The robot's motor drivers, radios and controller should share one carrier. Please lay it out.

It rests on four rubber mounts, 15 mm across with M4 threads, at (±48, ±69.4) mm from the datum, which is their midpoint. It must hold:

- two motor drivers, 76 × 90 mm, four M4 screws at 64 × 78;
- two radios, 40 × 86 mm, two M4 screws 76 apart;
- a controller board, 180 × 72 mm, M3 screws at 170 × 62 and one in its middle. It needs air from below.

It goes in through an opening 292 mm wide, and has 95 mm of room to front and rear. Drive motors pass 8 mm under it, so nuts cannot be held from below. The units weigh well under 1 kg. 20 a year.

Side by side, the four units need about 260 mm: drivers outside, radios between them. The board fits in front of the row. That sets a flat plate of 264 × 176 mm, which passes the opening with 14 mm to spare on each side.

Drivers and radios stand 11 mm apart, and the two rear mounts' screws come up in those gaps. The front two lie under the board, which stands on 8 mm standoffs and goes on last.

The plate is 2 mm 5052, laser-cut with no bends. Nobody can hold a nut underneath, so twelve 5.4 mm holes take pressed-in M4 nuts, and five 4.2 mm holes take pressed-in standoffs. Two windows of 62 × 42 mm let air up to the board. The 22 mm web between them carries its middle standoff.

The part in FreeCAD (millimetres):

```python
"""Electronics tray."""

import FreeCAD as App
import Part
from FreeCAD import Vector

LEFT, RIGHT = 1, -1
SIDES = (LEFT, RIGHT)
SHEET = 2
BULKHEAD_YS = (55, 165)
BULKHEAD_LIP = 24
MOUNT_X = 48
TRAY_Y = 110
TRAY_SIZE = (264, 176)
BOARD_AT = (0, 64)
BOARD_HOLES = (170, 62)
DRIVER_AT, DRIVER_HOLES = [(92, 150), (-92, 150)], (64, 78)
MODEM_AT, VIDEO_AT, RADIO_HOLES = (-23, 152), (23, 152), 76
CLEAR = {3: 3.4, 4: 4.5, 5: 5.5, 6: 6.6, 8: 9}
CLINCH = {4: (5.4, 7.9)}


def grid(width, height):
    return [(x * width / 2, y * height / 2) for x in (-1, 1) for y in (-1, 1)]


def tray_mounts():
    return [(side * MOUNT_X, y - way * BULKHEAD_LIP * 0.6) for y, way in zip(BULKHEAD_YS, (1, -1)) for side in SIDES]


def board_holes():
    return grid(*BOARD_HOLES) + [(0, 0)]


def board_screws():
    return [(BOARD_AT[0] + x, BOARD_AT[1] + y) for x, y in board_holes()]


def unit_screws():
    """Places of the screws that hold both motor drivers and both radios."""
    return ([(u + x, v + y) for u, v in DRIVER_AT for x, y in grid(*DRIVER_HOLES)]
            + [(u, v + way * RADIO_HOLES / 2) for u, v in (MODEM_AT, VIDEO_AT) for way in (-1, 1)])


def rounded_plate(width, height, radius, thickness, center):
    """Plate with round corners, centred in x and y on the middle of its underside."""
    box = Part.makeBox(width, height, thickness, center - Vector(width / 2, height / 2, 0))
    upright = [e for e in box.Edges if e.BoundBox.ZLength > thickness / 2]
    return box.makeFillet(radius, upright)


tray = rounded_plate(*TRAY_SIZE, 6, SHEET, Vector(0, 0, -SHEET))

cutters = []
for places, size in ((tray_mounts(), CLEAR[4]), (board_screws(), 4.2), (unit_screws(), CLINCH[4][0])):
    for x, y in places:
        cutters.append(Part.makeCylinder(size / 2, SHEET + 2, Vector(x, y - TRAY_Y, -SHEET - 1)))
for side in SIDES:
    center = Vector(side * 42, BOARD_AT[1] + 10 - TRAY_Y, -SHEET - 1)
    cutters.append(rounded_plate(62, 42, 8, SHEET + 2, center))  # air for the board

result = tray.cut(cutters)
Part.show(result)
```
